Under each of two tilting bed sections, a pair of steel rails, 25 mm square, runs lengthwise with 680 mm between their inner faces. This part ties them together, twice per section, and keeps the bed's edge from sagging. A plywood board lies on the rails, and parts of the lift pass close below them, so it must stay within their height. The lift's rollers run along the rails' undersides, and at one of this part's four places they cross the seams at its ends. Opposite each end, outside the rail, an arm reaches toward the edge; a person sitting there presses down with 1,000 N, 326 mm outside the rail's middle. The rails' supports bear the weight, but the tipping moment has to cross to the other rail. The frame is welded and oven coated. 16,000 a year.

The sitter tips the near rail by 326 N m, which fades to nothing at the far rail. At this part's end 320 N m is left. With only 25 mm of height, strength has to come from width.

I use S355 box tube, 50 x 25 x 1.5 mm, laid flat and flush with the rails, so the board rests on it too. Its section modulus is 1,803 mm³, which gives 177 MPa, half of yield. The thin wall keeps it to 1.1 kg.

It is sawn square to 680 mm, to fit between the rails, and welded at both ends. That seals it, so a 4.5 mm hole through the two narrow sides at mid-length vents it. The bending there is half of what it is at the loaded end. Where the rollers cross the end seams, these are ground flush with the rails' undersides.

The part in OpenSCAD (millimetres):

```openscad
// Bearer.

$fn = 96;

SCREW_HOLE = 4.5;
RAIL = [25, 25, 2, 4];
BEARER = [50, 25, 1.5, 3];
THICK = 6;
BUSH_WALL = 1;
PIVOT_PLAY = 1;  // each side, for the weldments' scatter
PIVOT_GAP = BUSH_WALL + PIVOT_PLAY;  // between two plates that turn on each other
CHEEK_X = 332;  // from the bed's middle to the outer face of the plate that carries the section's hinge
RAIL_X = CHEEK_X + PIVOT_GAP + THICK + RAIL[0] / 2;
length = 2 * RAIL_X - RAIL[0];

w = BEARER[0];
h = BEARER[1];
wall = BEARER[2];
r = BEARER[3];

module rounded_rect(w, h, r) {
    offset(r = r)
        square([w - 2 * r, h - 2 * r], center = true);
}

module bore() {
    rounded_rect(w - 2 * wall, h - 2 * wall, r - wall);
}

module across() {
    rotate([0, 90, 0])
        cylinder(d = SCREW_HOLE, h = 2 * w, center = true);
}

module piece() {
    difference() {
        rotate([90, 0, 0])
            linear_extrude(height = length, center = true)
                difference() {
                    rounded_rect(w, h, r);
                    bore();
                }
        across();
    }
}

piece();
```
